The swivel stop of a robot is a steel slider in an open slot of the iron base, and this part keeps it from lifting out. From the slot's middle, with y along it, the slot is 32.6 mm wide and reaches y = ±108. The slider's foot is 32 x 56 mm, and its top lies 0.3 mm below the base's; above it a root 40 mm long and a nose 20 mm wide rise through this part, and move 66 mm each way. The base offers ten M8 threads, 21 mm deep, at x = ±24.5 and y = 0, ±22 and ±44. A hood stands at x = +39, slanting in to +1 at y = ±118, and the turret's lug passes 24 mm above the base. On the other side the turret's round skirt turns past, at x = -37.5 where it comes nearest. A push on the nose tips the slider with 0.84 kN m at the drive's peak and 3.4 in a runaway. Dust and oil mist; 600 a year.

A flat plate with a slot does the job: it holds the foot down and lets the nose through. I cut it by laser from 20 mm S355, then drill the screw holes and sink the 8 mm heads flush. The lug passes 4 mm above it.

The slot is 21.2 mm wide, so 5.4 mm of plate covers each side of the foot, and it reaches ±88 mm, 2 mm beyond the root's travel. The outline follows the slanted hood. On the other side it ends 3.5 mm short of the skirt, which leaves 2.5 mm of wall beside the counterbores.

The slider tips on its leading half and lifts the trailing one. Over half the foot, 28 mm, the drive's peak gives 30 kN, so 15 kN on each lip, 11 mm from the screws. Spread over 50 mm of plate that is about 120 MPa along the screws, where holes and counterbores leave the least steel. In a runaway it's four times as much, beyond the steel's 345 MPa: the lips may then bend, and the plate is renewed. But those 50 mm yield right through only at about 0.8 kN m, and a runaway brings 0.66. A drop test must show that it still holds the slider.

The screws bear more than the lips. On the skirt's side the plate pries on the base's edge, 8 mm behind them, so 15 kN on the lip pulls them with 36 kN, and a runaway with 143. A 12 mm plate would leave that to the nearest three, at 48 kN each, and an M8 of class 12.9 breaks at 45. At 20 mm the plate is over four times as stiff and spreads the pull over some 90 mm, so four screws share it, at about 36 kN each. On the hood's side the plate's edge lies at least 11 mm behind them, and three screws bear 40 kN each at most.

At the end of its travel the slider lifts at y = 52, past the last of the base's threads. So the holes go on at the same 22 mm, to y = ±66 on the hood's side and ±88 on the skirt's. I ask the base's designer for six more M8 threads there, also 21 mm deep. The ten fasten the plate without them, but a runaway could then still tear it off at the end of the travel. The drop test must be made with all sixteen.

CAD program (CadQuery, mm):

```python
"""Stop keeper. The slot's middle is at x = 211, y = 0, and the base's top at z = 160."""

import cadquery as cq

CLEAR = {3: 3.4, 4: 4.5, 5: 5.5, 6: 6.6, 8: 9, 10: 11, 12: 13.5, 20: 22}

BOX_TOP = 160
SLIDER_X, SLIDER_TRAVEL, SLIDER_PLAY = 211, 33, 0.3
SLIDER_NOSE = (20, 26)
SLIDER_ROOT = (40, 179)  # the nose's root: along, top
BUFFER_STROKE = 33
KEEPER_SLOT = (
    SLIDER_NOSE[0] + 4 * SLIDER_PLAY,
    SLIDER_ROOT[0] + 2 * (SLIDER_TRAVEL + BUFFER_STROKE + 2),
)
KEEPER, KEEPER_T = [(248, -69), (215, -111), (177, -111), (177, 111), (215, 111), (248, 69)], 20  # so thick that four screws share a runaway's pull
KEEPER_GRIP = 12  # under the sunk screw heads
KEEPER_SCREWS = [(SLIDER_X + across, 22 * k) for across, last in ((-24.5, 4), (24.5, 3)) for k in range(-last, last + 1)]  # the outer ones hold the slider at the end of its travel

slot = (
    cq.Workplane("XY", origin=(SLIDER_X, 0, BOX_TOP))
    .rect(*KEEPER_SLOT)
    .extrude(KEEPER_T)
    .edges("|Z")
    .fillet(4)
)

keeper = (
    cq.Workplane("XY", origin=(0, 0, BOX_TOP))
    .polyline(KEEPER)
    .close()
    .extrude(KEEPER_T)
    .edges("|Z and (not >X)")
    .fillet(4)
    .edges("|Z and >X")
    .fillet(30)
    .cut(slot)
    .faces(">Z")
    .workplane(origin=(0, 0, 0))
    .pushPoints(KEEPER_SCREWS)
    .cboreHole(CLEAR[8], 14, KEEPER_T - KEEPER_GRIP)
)

result = keeper
```
